A ducted thruster on an underwater robot needs its left-handed propeller: seen from the mouth, it turns clockwise to push toward the mouth. It must also run in reverse.

Datum: centre of the motor bell's front face, z toward the mouth, mm. The bell is 42 across and 29 long, behind z 0, with two M3 threads at (±12, 0). The duct's bore is 87 across at its throat, z −14. A fixed pod ends at z 4.5 ahead; it is open toward the bell, 44 across inside and free to z 6, and comes off with the mouth's guard. Another, 48 across, begins at z −32 behind. The hub should run on smoothly between them.

Rating: 45 N at 3,500 rpm with 0.5 N m, 0.7 N m at peak. Sea water with some grit and weed. 240 a year; crews change it through the mouth with a hex key.

The jet for 45 N through the ring between hub and duct, 0.0042 m², runs at √(45 / (1025 × 0.0042)) = 3.2 m/s. At 3,500 rpm a pitch of 90 mm advances 5.2 m/s, which leaves about 40 % for slip.

Three blades reach a radius of 42.5 mm, 1 mm from the duct. Their chord grows from 38 mm near the hub to 45 mm at the tip, and their thickness falls from 2.6 to 1.6 mm. Each blade carries 15 N about 11 mm out from the hub, roughly 4 MPa at its root, so nylon is strong enough. A mould would serve only 240 pieces a year; powder printing in PA12 needs none.

The hub is a cup 47 mm across that slips over the bell with 0.15 mm all round. The bell centres it, and two M3 screws through its 3 mm front hold it and carry the torque. Their button heads, 1.65 mm high, reach 0.15 mm into the front pod's open end. It stops 1 mm short of the rear pod.

CAD program (build123d, mm):

```python
"""Left propeller. z points toward the mouth; z = 0 lies 25 mm ahead of the bell's front face."""

import math
from build123d import *

SIDES = (-1, 1)
CLEAR = {2: 2.4, 3: 3.4, 4: 4.5, 5: 5.5, 6: 6.6, 10: 10.2}  # clearance holes
POD_R = 24
PROP_R, PROP_PITCH, PROP_TOP, PROP_MID = 42.5, 90, -22, -39
BELL_R = 21
BELL_TOP = -25
BELL_SCREW_R = 12
STATOR_END = -56


def turned(*profile):
    """A body of revolution about z, from (radius, z) corners."""
    with BuildPart(mode=Mode.PRIVATE) as body:
        with BuildSketch(Plane.XZ):
            Polygon(*profile, align=None)
        revolve(axis=Axis.Z)
    return body.part


def bored(d, depth, head=0, above=0):
    """A plain hole below z = 0, with room for a screw's head above."""
    return turned((0, -depth), (d / 2, -depth), (d / 2, 0), *([(head / 2, 0), (head / 2, above), (0, above)] if head else [(0, 0)]))


def cut(tool, places):
    with Locations(*places):
        add(tool, mode=Mode.SUBTRACT)


def make_right_propeller():
    with BuildPart(mode=Mode.PRIVATE) as blade:
        for r, chord, thick in ((13, 30, 3), (24, 38, 2.6), (34, 44, 2), (PROP_R + 1, 45, 1.6)):
            with BuildSketch(Plane.YZ.offset(r)):
                with Locations((0, PROP_MID)):
                    SlotOverall(chord, thick, rotation=math.degrees(math.atan2(PROP_PITCH, 2 * math.pi * r)))
        loft()
        Cylinder(PROP_R, 200, mode=Mode.INTERSECT)
    with BuildPart() as propeller:
        add(turned((0, PROP_TOP), (POD_R - 1.5, PROP_TOP), (POD_R - 0.5, PROP_TOP - 1), (POD_R - 0.5, STATOR_END), (0, STATOR_END)))
        with PolarLocations(0, 3, 60):
            add(blade.part)
        add(turned((0, BELL_TOP), (BELL_R + 0.15, BELL_TOP), (BELL_R + 0.15, STATOR_END + 0.6), (BELL_R + 0.7, STATOR_END), (0, STATOR_END)), mode=Mode.SUBTRACT)
        cut(bored(CLEAR[3], 4), [(s * BELL_SCREW_R, 0, PROP_TOP) for s in SIDES])
    return propeller.part


piece = make_right_propeller()
plane = Plane.XZ

with BuildPart() as other:
    add(piece)
    mirror(about=plane, mode=Mode.REPLACE)

result = other.part
```
